Each roller lane is driven by a gearmotor that hangs beside a 3 mm steel side rail. Design the piece between them; 400 a year.

Datum: the motor's axis and its front face, which looks at the rail. The rail's face is 50 mm in front. It is flat from 43 mm below the axis upwards. The motor is 80 mm square, with a 44 mm pilot, 3 mm high, and four 5.5 mm flange holes on a 94 mm circle, on the diagonals. Its screws go in from behind.

A 30 mm pulley reaches from 6 to 48 mm in front of the datum face, with its grooves from 20 mm on. Two belts, 1.6 mm proud of it, leave upwards at 60 degrees to the horizontal, one to each side. Peak torque is 8 N m, which is 530 N of belt pull.

The belts have to leave upwards, so the bracket is a U lying on its side: a plate on the motor and two arms to the rail, open above and below. It is laser-cut and bent from 6 mm S235, and its arm ends are welded to the rail.

It is 84 mm high, just inside the rail's flat part. At its top edge the belts have spread to about 43 mm from the axis. The arms stand 108 mm apart inside, which leaves some 10 mm on each side.

The belt pull acts 34 mm in front of the plate and twists it with 18 N m, only about 9 MPa, so the thread sets the thickness: 6 mm takes M5 threads directly, and the screws come from the motor's side without nuts. The 44.3 mm hole centres the pilot. The threads are drilled and tapped after bending.

The model, in build123d:

```python
"""Motor bracket.

The origin is on the motor's axis, in its front face; z runs toward the rail, and y is up.
"""

import math
from build123d import *

ROLLER_PITCH = 110
RAIL_X = 207
TIE_T = 6
TIE_R = 9
GEARMOTOR_X = 157
GEARMOTOR_FRAME = 80
GEARMOTOR_PILOT = 44
GEARMOTOR_CIRCLE = 94
DOWN = (0, 0, -1)
BELOW = (Align.CENTER, Align.CENTER, Align.MAX)


def facing(way, points):
    """A place at each point, with its z along way."""
    return [Location(Plane(point, z_dir=way)) for point in points]


def circle_of(d, count, z=0, x=0, y=0):
    """Points on a bolt circle, straddling the x axis."""
    turns = [2 * math.pi * (k + 0.5) / count for k in range(count)]
    return [(x + d / 2 * math.cos(a), y + d / 2 * math.sin(a), z) for a in turns]


def holes(way, points, d, depth):
    """Holes into the face that looks along way."""
    with Locations(*facing(way, points)):
        Cylinder(d / 2, depth, align=BELOW, mode=Mode.SUBTRACT)


def strip(points, t, r):
    """The section of a bent sheet: the points trace one face, the metal lies to their left, r is the inside radius."""
    face = [Vector(point) for point in points]
    ways = [(b - a).normalized() for a, b in zip(face, face[1:])]
    left = [Vector(-way.Y, way.X) for way in ways]
    back = [point + (a + b) * t / (1 + a.dot(b)) for point, a, b in zip(face, [left[0], *left], [*left, left[-1]])]
    with BuildSketch() as section:
        Polygon(*face, *reversed(back), align=None)
        for k in range(1, len(face) - 1):
            inner, outer = (back[k], face[k]) if ways[k - 1].cross(ways[k]).Z > 0 else (face[k], back[k])
            fillet(section.vertices().sort_by_distance(inner)[0], r)
            fillet(section.vertices().sort_by_distance(outer)[0], r + t)
    return section.sketch


deep, half = RAIL_X - GEARMOTOR_X, ROLLER_PITCH / 2 + 5
with BuildPart() as bracket:
    extrude(Plane.XZ * strip([(-half, deep), (-half, 0), (half, 0), (half, deep)], TIE_T, TIE_R), amount=GEARMOTOR_FRAME / 2 + 2, both=True)
    holes(DOWN, [(0, 0, 0)], GEARMOTOR_PILOT + 0.3, TIE_T)
    holes(DOWN, circle_of(GEARMOTOR_CIRCLE, 4), 5, TIE_T)

result = bracket.part
```
